The inner contact ring of a plug-set dial is divided into three conductors, and this one serves three sockets, at -36°, 0 and 36°. Measured from the dial's axis and the floor of a 2 mm deep panel groove, the groove's inner wall is at radius 13 mm, the outer contacts begin at 25.1 mm, and the neighbouring conductors end 0.5 mm beyond the lines at ±54°; M4 screws come up from below at radius 17.5 mm and ±36°, reaching 6.2 mm above the floor and carrying the current away. Plugs at radius 24.5 mm, tapered 1:10 and 4.5 mm across at 12 mm above the floor, enter 8 mm and press inward with up to 200 N. Air gaps must be at least 0.8 mm, and 800 are made each year.

Brass C360 is milled to a curved block from radius 13 to 23.9 mm, 12 mm tall. This leaves 1.2 mm to the outer contacts, and ends set back 0.5 mm complete 1 mm slits.

The inner face is pressed against the groove wall at assembly. It offers about 23.5 × 2 = 47 mm², so 200 N means some 4.3 MPa for the middle socket.

The plug pushes about 7 mm above that wall's reaction and tries to tip the block over its inner edge, 4.5 mm from a screw. One screw alone would see 200 × 7/4.5 = 310 N, or 35 MPa in M4.

The threads are blind, 8.1 mm deep in 9.2 mm holes, so the top stays closed and the screws cannot bottom. All three half sockets are milled after mounting, together with the contacts opposite, so that each pair forms one true cone.

The model, in CadQuery:

```python
"""Short sector."""

import math

import cadquery as cq

DIGITS = 10
BORE_D, BLOCK_T, BLOCK_EDGE = 26, 12, 0.2
SOCKET_R, SOCKET_D, TAPER = 24.5, 4.5, 1 / 10
RING_GAP, SLIT = 1.2, 1
RING_RADII = (BORE_D / 2, SOCKET_R - RING_GAP / 2)
STEP = 360 / DIGITS
SHORT = 3
M4, M5 = 4, 5
PITCH = {M4: 0.7, M5: 0.8}
M4_DEPTH = 8.1
M4_DRILLED = 9.2
M4_MOUTH = 4.6
RING_SCREW_R = 17.5


def polar(radius, angle):
    return radius * math.cos(math.radians(angle)), radius * math.sin(math.radians(angle))


def socket_angles(sockets):
    return [(i - (sockets - 1) / 2) * STEP for i in range(sockets)]


def sector_screws(sockets):
    return [polar(RING_SCREW_R, socket_angles(sockets)[i]) for i in (0, -1)]


def ring_slice(inner, outer, sockets):
    """A slice of a ring, centred on +x, between two slits."""
    span = sockets * STEP
    inner_end = span / 2 - math.degrees(math.asin(SLIT / 2 / inner))
    outer_end = span / 2 - math.degrees(math.asin(SLIT / 2 / outer))
    return (
        cq.Workplane("XY")
        .moveTo(*polar(inner, -inner_end))
        .lineTo(*polar(outer, -outer_end))
        .threePointArc((outer, 0), polar(outer, outer_end))
        .lineTo(*polar(inner, inner_end))
        .threePointArc((inner, 0), polar(inner, -inner_end))
        .close()
        .extrude(BLOCK_T)
    )


radii = RING_RADII
sockets = SHORT
screws = sector_screws(SHORT)

socket = cq.Solid.makeCone((SOCKET_D - TAPER * BLOCK_T) / 2, SOCKET_D / 2, BLOCK_T)
mouth = cq.Solid.makeCone(M4_MOUTH / 2, 0, M4_MOUTH / 2)

block = ring_slice(*radii, sockets).faces(">Z").edges().chamfer(BLOCK_EDGE)
block = (
    block.pushPoints([polar(SOCKET_R, a) for a in socket_angles(sockets)])
    .eachpoint(lambda loc: socket.moved(loc), combine="cut")
)
block = block.pushPoints(screws).circle(M4 / 2).cutBlind(M4_DEPTH)
block = block.pushPoints(screws).circle((M4 - PITCH[M4]) / 2).cutBlind(M4_DRILLED)
block = block.pushPoints(screws).eachpoint(lambda loc: mouth.moved(loc), combine="cut")

result = block
```
